The load rack of a cart stands partly on two side posts of thin aluminium pipe. Each post is bolted crosswise to the end of a steel arm, and its foot would otherwise be open and easily crushed.
- Datum: the post's lower end, with heights upward.
- Pipe: Ø20 outside, bore 14.6 mm, wall as little as 1.2 mm.
- One M5 bolt crosses the pipe at height 10 mm and draws it into a hollow seat in the arm.
- Worst load: 500 N down the post, passed to the arm through the bolt.
- The open end faces down beside the cart, at shin height.
- Indoor air, damp at times.
- Quantity: 400 a year.

A pipe wall of 1.2 mm would flatten before an M5 bolt was tight. A solid core in the bore takes that squeeze, so I turn a plug from 6061 bar. It is the same metal family as the pipe, which avoids corrosion between them.

The shank is Ø14.3, leaving 0.3 mm in the bore for adhesive. It is 22 mm long, so the bolt at 10 mm has solid metal well above and below it. A 5.5 mm cross hole passes the bolt. At 500 N the bolt presses on the plug's 14.3 mm with about 7 MPa, which is little.

A head, Ø20 and 2 mm thick, closes the pipe and stops the plug at the right depth, so the cross holes line up in height. Its outer edge has a 1 mm chamfer for shins and hands. The shank's end is chamfered too, to start it in the bore.

The model, in build123d:

```python
"""Post plug. Bonded in a side post's foot: it shuts the pipe, and keeps the bolt from crushing it."""

from build123d import *

PIPE_D = 20
PIPE_BORE = 14.6
JAW_L = 20
CAP_T = 2
OUTRIGGER_Z = 236
SPIGOT_PLAY = 0.3
PLUG_L = 22
SIDE_POST_Z = OUTRIGGER_Z - JAW_L / 2
CLEAR = {3: 3.4, 4: 4.5, 5: 5.5, 6: 6.6, 8: 9}


def turned(points):
    """A solid of revolution about Z from (radius, z) corners."""
    with BuildPart(mode=Mode.PRIVATE) as solid:
        with BuildSketch(Plane.XZ):
            with BuildLine():
                Polyline(*points, close=True)
            make_face()
        revolve(axis=Axis.Z)
    return solid.part


def post_plug_outline():
    r = (PIPE_BORE - SPIGOT_PLAY) / 2
    return [(0, -CAP_T), (PIPE_D / 2 - 1, -CAP_T), (PIPE_D / 2, 1 - CAP_T), (PIPE_D / 2, 0), (r, 0), (r, PLUG_L - 1), (r - 1, PLUG_L), (0, PLUG_L)]


with BuildPart() as plug:
    add(turned(post_plug_outline()))
    with Locations((0, 0, OUTRIGGER_Z - SIDE_POST_Z)):
        Cylinder(CLEAR[5] / 2, PIPE_D, rotation=(90, 0, 0), mode=Mode.SUBTRACT)

result = plug.part
```
